This plate carries the drives, caster and battery of a small indoor robot. Datum: its centre on the underside, x to the tail; mm.

- Gearboxes lie against the underside from y = ±13.2 to ±32.
- Hanger plates, 3 ±0.3 thick with 12.5 wide stems and 15 wide heads, flank each gearbox at x = 2.5. The upper M3 nuts on the inner plates are centred 2.5 below the underside.
- Wheels: 66 diameter, y = ±38 to ±64, axle at x = -18, 11.25 below.
- Encoder discs: 26 diameter, on the axle at y = ±5.5.
- M3 studs at (-61.8, ±38.8) and (84, ±37); M3 caster screws at (71, ±20).
- Battery holder 58 x 63, centred at x = 39.1, with M3 screws 14 to 38 apart crosswise.
- M3 line sensors across the nose; four 1.3 leads to bring up and tie.
- Bending: 0.7 N m at x = 2.5.
- Turning circle: 125 radius about the axle's middle.
- 2,000 a year.

The plate has many openings, placed by its neighbours, so I laser cut it from 3 mm acrylic, which needs no tool.

- **Wheels:** notches leave a 70 mm waist, 3 mm clear of each tyre.
- **Hangers:** the inner slots are 12.7 x 3.4 mm, to pass the thickest sheet. The outer ones are open notches, so a motor slides in from the side. The web between them equals the gearbox's 18.8 mm, so the motor screws clamp the deck too.
- **Nuts:** they rise at least 0.25 mm past the underside, so a window joins the inner slots. At 11 mm it is narrower than a stem and leaves shoulders behind each hanger. The leads rise through it to two tie slots.
- **Strength:** 37.6 mm of width remains at x = 2.5. 700 N mm over 56 mm³ is 12 MPa.
- **Nose:** five T-slots take sensors, and the front studs use the feet of the outer two.

The rear stud holes leave only 1.8 mm to the tail edge, the likeliest place to crack.

The part in build123d (millimetres):

```python
"""Lower deck."""

import math
from build123d import *

SHEET = 3
SHEET_SCATTER = 0.3  # either way, as the sheet is bought
DECK_LENGTH = 175
DECK_WIDTH = 110
NOSE_BULGE = 23
TAIL_WIDTH = 81
TAIL_CHAMFER = 30.5  # along the deck
M3_CLEAR = 3.4
REAR_POST = (84, 37)
WAIST = 70
NOTCH_FRONT = -59
NOTCH_REAR = 22
NOTCH_CHAMFER = 5
NOTCH_STEP = 5  # from the waist to the front chamfer
TAIL_NOTCH = (3.5, 10)
T_SLOTS = 5  # for line sensors; the front posts stand in the outer two
T_PITCH = 18.5  # degrees
T_BAR = 11.5
T_BAR_RADIUS = 72.5
T_FOOT_RADIUS = 64.5
CASTER_X = 71
SPARE_HOLE = 3.2
SPARE_HOLE_Y = 7.5
SPARE_HOLE_AHEAD = 9
DISC_WINDOW = (22, 6.5)  # room for an encoder disc on each inner shaft end
DISC_WINDOW_Y = 5.5
SENSOR_SLOT = 16  # on the centre line
SENSOR_SLOT_X = -49
BATTERY_SLOT = 16  # for the two M3 screws, 14 to 38 apart, of the buyer's 4 x AA holder (58 x 63 x 16)
BATTERY_SLOT_Y = 13
TIE_X = -35  # a cable tie takes the pull off the solder tags
TIE_SLOT = (5, 2.5)
TIE_WEB = 7  # between its two slots
HOLDER_PLAY = 0.2  # of a stem, along its slot
HOLDER_LEAD = 0.3  # at the mouth of an outer holder's notch
NUT_WINDOW = 11  # for the upper motor nuts, their spanner and the leads; narrower than a stem, so that two shoulders back each inner holder
HOLDER_HEAD = (15, 4)
HOLDER_STEM = 12.5
AXLE_X = -18
GEARBOX_WIDTH = 18.8
MOUNT_X = 20.5
CASTER_PITCH = 40
PAN_HEAD = (5.6, 2.4)
SIDES = (-1, 1)  # left, right
NOSE_RADIUS = ((DECK_WIDTH / 2) ** 2 + NOSE_BULGE**2) / (2 * NOSE_BULGE)
NOSE_CENTRE = NOSE_RADIUS - DECK_LENGTH / 2
FRONT_POST_ANGLE = math.radians(T_PITCH * (T_SLOTS - 1) / 2)
SPACERS = [(CASTER_X, side * CASTER_PITCH / 2) for side in SIDES]
HOLDER_X = AXLE_X + MOUNT_X
BATTERY_X = (HOLDER_X + HOLDER_HEAD[0] / 2 + CASTER_X - PAN_HEAD[0] / 2) / 2  # the deck is clear from the holders' heads to the caster's screws
GEARBOX_OUTER_Y = WAIST / 2 - SHEET
GEARBOX_INNER_Y = GEARBOX_OUTER_Y - GEARBOX_WIDTH


def both_sides(*points):
    return [(x, side * y) for x, y in points for side in SIDES]


def deck_outline():
    """Round nose, straight sides, chamfered tail."""
    nose, tail, side = -DECK_LENGTH / 2, DECK_LENGTH / 2, DECK_WIDTH / 2
    with BuildSketch() as outline:
        with BuildLine():
            ThreePointArc((nose + NOSE_BULGE, side), (nose, 0), (nose + NOSE_BULGE, -side))
            Polyline((nose + NOSE_BULGE, -side), (tail - TAIL_CHAMFER, -side), (tail, -TAIL_WIDTH / 2),
                     (tail, TAIL_WIDTH / 2), (tail - TAIL_CHAMFER, side), (nose + NOSE_BULGE, side))
        make_face()
    return outline.sketch


waist, side = WAIST / 2, DECK_WIDTH / 2
slot, slot_width = HOLDER_STEM + HOLDER_PLAY, SHEET + SHEET_SCATTER + HOLDER_PLAY / 2
with BuildPart() as deck:
    extrude(deck_outline(), amount=SHEET)
    with BuildSketch():  # wheel notches and motor seats
        Polygon((NOTCH_FRONT, side), (NOTCH_FRONT, waist + NOTCH_STEP + NOTCH_CHAMFER),
                (NOTCH_FRONT + NOTCH_CHAMFER, waist + NOTCH_STEP), (NOTCH_FRONT + NOTCH_CHAMFER, waist),
                (NOTCH_REAR - NOTCH_CHAMFER, waist), (NOTCH_REAR, waist + NOTCH_CHAMFER), (NOTCH_REAR, side), align=None)
        # The web between two holders is as wide as the gearbox, so the motor screws clamp them to the deck as well
        with Locations((HOLDER_X, GEARBOX_OUTER_Y)):
            Rectangle(slot, SHEET, align=(Align.CENTER, Align.MIN))
        with Locations((HOLDER_X, waist)):
            Trapezoid(slot + 2 * HOLDER_LEAD, HOLDER_LEAD, 45, rotation=180, align=(Align.CENTER, Align.MIN))
        with Locations((HOLDER_X, GEARBOX_INNER_Y)):
            Rectangle(slot, slot_width, align=(Align.CENTER, Align.MAX))
            Rectangle(NUT_WINDOW, GEARBOX_INNER_Y, align=(Align.CENTER, Align.MAX))
        with Locations((AXLE_X, DISC_WINDOW_Y)):
            RectangleRounded(*DISC_WINDOW, SHEET / 2)
        with Locations((TIE_X, (TIE_WEB + TIE_SLOT[1]) / 2)):
            SlotOverall(*TIE_SLOT)
        with Locations((BATTERY_X, BATTERY_SLOT_Y)):
            SlotOverall(BATTERY_SLOT, M3_CLEAR, rotation=90)
        mirror(about=Plane.XZ)
    extrude(amount=SHEET, mode=Mode.SUBTRACT)
    with BuildSketch():  # sensor slots
        with Locations((NOSE_CENTRE, 0)):
            with PolarLocations(T_BAR_RADIUS, T_SLOTS, 180 - math.degrees(FRONT_POST_ANGLE), T_PITCH * T_SLOTS):
                SlotOverall(T_BAR, M3_CLEAR, rotation=90)
                with Locations(((T_FOOT_RADIUS - T_BAR_RADIUS) / 2, 0)):
                    SlotCenterToCenter(T_BAR_RADIUS - T_FOOT_RADIUS, M3_CLEAR)
        with Locations((SENSOR_SLOT_X, 0)):
            SlotOverall(SENSOR_SLOT, M3_CLEAR)
        with Locations(((DECK_LENGTH - TAIL_NOTCH[0]) / 2, 0)):
            Rectangle(*TAIL_NOTCH)
    extrude(amount=SHEET, mode=Mode.SUBTRACT)
    with Locations(*both_sides(REAR_POST), *SPACERS):
        Hole(M3_CLEAR / 2)
    with Locations(*both_sides((CASTER_X, SPARE_HOLE_Y)), (CASTER_X - SPARE_HOLE_AHEAD, 0)):
        Hole(SPARE_HOLE / 2)

result = deck.part
```
